- Joins the rod of a lift actuator to the underside of the deck that it raises.
- Datum: the pin's centre; the deck lies 12 mm above it.
- The rod is 20 mm across, with a 6 mm cross hole, and ends 5 mm above the pin. It leans by up to 2.5 degrees about the pin.
- The pin is 6 x 40 mm, with a head at one end and a clip 35.5 mm from it. It must come out by hand for service.
- Two ribs under the deck run along the pin's direction, 20.6 mm apart, one on each side.
- With the lift down, the actuator's cap is 11 mm below the pin.
- The deck offers four countersunk M4 holes at ±6 mm across the pin and ±13.7 mm along it.
- Push: up to 3,000 N. 20 a year.

Space sets nearly every size. The ribs allow 20.6 mm, so the fork is 20 mm wide. Its ears end in a 10 mm radius round the pin, which leaves 1 mm over the actuator's cap. The back is 5 mm thick, and the rod's end stays 2 mm below it.

The ears are 20.4 mm apart, so the rod has 0.2 mm on each side. They are 7 mm thick, 34.4 mm over both, which lets the clip sit just outside. At 3,000 N the pin presses them with 3,000 / (2 × 7 × 6) = 36 MPa.

The M4 threads run 8 mm deep, through the back and into the ears. They lie beside the pin's hole, not under it.

It is milled from a block of 42CrMo4, and both eyes, drawn at 6 mm, are reamed in line to 6.05 mm. Zinc plating follows and takes up to 0.02 mm off the bore, so even a pin of a full 6 mm slides out by hand.

CAD program (CadQuery, mm):

```python
"""Clevis. Lies on its back, ears up: z = 0 is the face against the deck, and the pin's centre is at z = 12."""

import cadquery as cq

PITCH = {2: 0.4, 3: 0.5, 4: 0.7, 5: 0.8, 6: 1, 8: 1.25, 10: 1.5}  # ISO metric coarse
QUARTERS = [(1, 1), (-1, 1), (-1, -1), (1, -1)]
SIDES = (1, -1)
PIN_D = 6
CLEVIS_L, CLEVIS_T, CLEVIS_GAP, EAR_T = 44, 5, 20.4, 7
CLEVIS_SCREWS = [(a * 6, b * (CLEVIS_GAP + EAR_T) / 2) for a, b in QUARTERS]
CLEVIS_THREAD_L = 8
EAR_W, PIN_DROP = 20, 12


def tapped_hole(body, points, d, depth):
    """Blind, drilled three pitches deeper than the thread."""
    thread = cq.Workplane("XY").pushPoints(points).circle(d / 2).extrude(depth)
    drill = cq.Workplane("XY").pushPoints(points).circle((d - PITCH[d]) / 2).extrude(depth + 3 * PITCH[d])
    return body.cut(thread).cut(drill)


clevis = cq.Workplane("XY").box(EAR_W, CLEVIS_L, CLEVIS_T, centered=(True, True, False))
for a in SIDES:
    ear = (
        cq.Workplane("XZ", origin=(0, a * (CLEVIS_GAP + EAR_T) / 2, 0))
        .moveTo(-EAR_W / 2, 0)
        .lineTo(EAR_W / 2, 0)
        .lineTo(EAR_W / 2, PIN_DROP)
        .threePointArc((0, PIN_DROP + EAR_W / 2), (-EAR_W / 2, PIN_DROP))
        .close()
        .moveTo(0, PIN_DROP)
        .circle(PIN_D / 2)
        .extrude(EAR_T / 2, both=True)
    )
    clevis = clevis.union(ear)
clevis = tapped_hole(clevis, CLEVIS_SCREWS, 4, CLEVIS_THREAD_L)

result = clevis
```
